- 80 a year are needed of this body for a frameless brushless motor, which drives both tracks on one side of a robot.
- Datum: the gearhead's face. The gearhead has a 76 mm square flange, a 40 mm pilot bore 3.5 mm deep, and four M5 threads on a 61 mm square.
- Stator: 67.94 mm across, from 14 to 88 mm behind the datum, bonded in. It gives off the motor's heat.
- Front bearing: 15 x 32 x 9 mm, from 3 to 12 mm. The 15 mm shaft runs on through the datum into the gearhead.
- Rear cap: a 76 mm square that sits at 100 mm, with a spigot of 67.95 mm, 3 mm long. Its screws run through to the gearhead.
- A 12 mm cable leaves sideways, at the stator's rear end.
- Torque: 4.4 N m, 9.2 N m peak; the brake in the cap holds 7 N m.
- Closed in a sealed hull, up to 60 °C around it.

This body must line up stator, bearing and gearhead, and lead heat away. I mill it from 6061-T6, which conducts well.

The outside keeps the gearhead's 76 mm square. A round body would have no corners for the screws. The 68 mm bore leaves 4 mm of wall at the flats and over 6 mm between itself and each screw hole.

The bore runs from the rear face down to a shoulder at 14 mm. It takes the stator and also centres the cap's spigot, so both share one axis. The bearing seat, 31.98 mm, follows from the same side and ends 3 mm from the datum, on a floor with a 23 mm hole for the shaft. A pilot of 39.95 mm, 3 mm long, centres the body on the gearhead.

The four 5.5 mm screw holes are 100 mm long, so they are drilled from both ends and meet in the middle. A 13 mm hole for the cable lies 90 mm up one side, with its middle just past the stator's end.

The model, in OpenSCAD:

```openscad
// Track motor housing.

$fn = 192;
eps = 0.01;

CLEARANCE_5 = 5.5;
LEAD_IN = 0.5;
HOUSING_6002 = 32 - 0.02;  // N7
MOTOR_SQUARE = 76;
MOTOR_BODY = 70;
MOTOR_PILOT = 40;
MOTOR_SCREWS = 61;
TRACK_STATOR_D = 68;  // the stator's bore
TRACK_STACK = 30;     // what this body adds to MOTOR_BODY and LEAD_HOLE_Z
LEAD_HOLE_Z = 60;
LEAD_D = 13;

length = MOTOR_BODY + TRACK_STACK;

module plate(length, width, r) {
    offset(r = r)
        square([length - 2 * r, width - 2 * r], center = true);
}

module hole(d, top, bottom) {
    translate([0, 0, bottom])
        cylinder(d = d, h = top - bottom + eps);
}

// A fitted bore with its lead-in.
module seat(d, top, bottom) {
    rotate_extrude()
        polygon([
            [0, bottom],
            [d / 2, bottom],
            [d / 2, top - LEAD_IN],
            [d / 2 + LEAD_IN, top],
            [d / 2 + LEAD_IN, top + eps],
            [0, top + eps]
        ]);
}

module motor_housing() {
    difference() {
        union() {
            linear_extrude(length)
                plate(MOTOR_SQUARE, MOTOR_SQUARE, 10);
            translate([0, 0, -3])
                cylinder(d = MOTOR_PILOT - 0.05, h = 3 + eps);
        }
        seat(TRACK_STATOR_D, length, 14);
        hole(TRACK_STATOR_D - 6, 14, 12);
        seat(HOUSING_6002, 12, 3);
        hole(23, 3, -3 - eps);
        for (x = [-1, 1], y = [-1, 1])
            translate([x * MOTOR_SCREWS / 2, y * MOTOR_SCREWS / 2, 0])
                hole(CLEARANCE_5, length, -eps);
        // for the leads
        translate([0, 0, LEAD_HOLE_Z + TRACK_STACK])
            rotate([90, 0, 90])
                hole(LEAD_D, MOTOR_SQUARE / 2, 20);
    }
}

motor_housing();
```
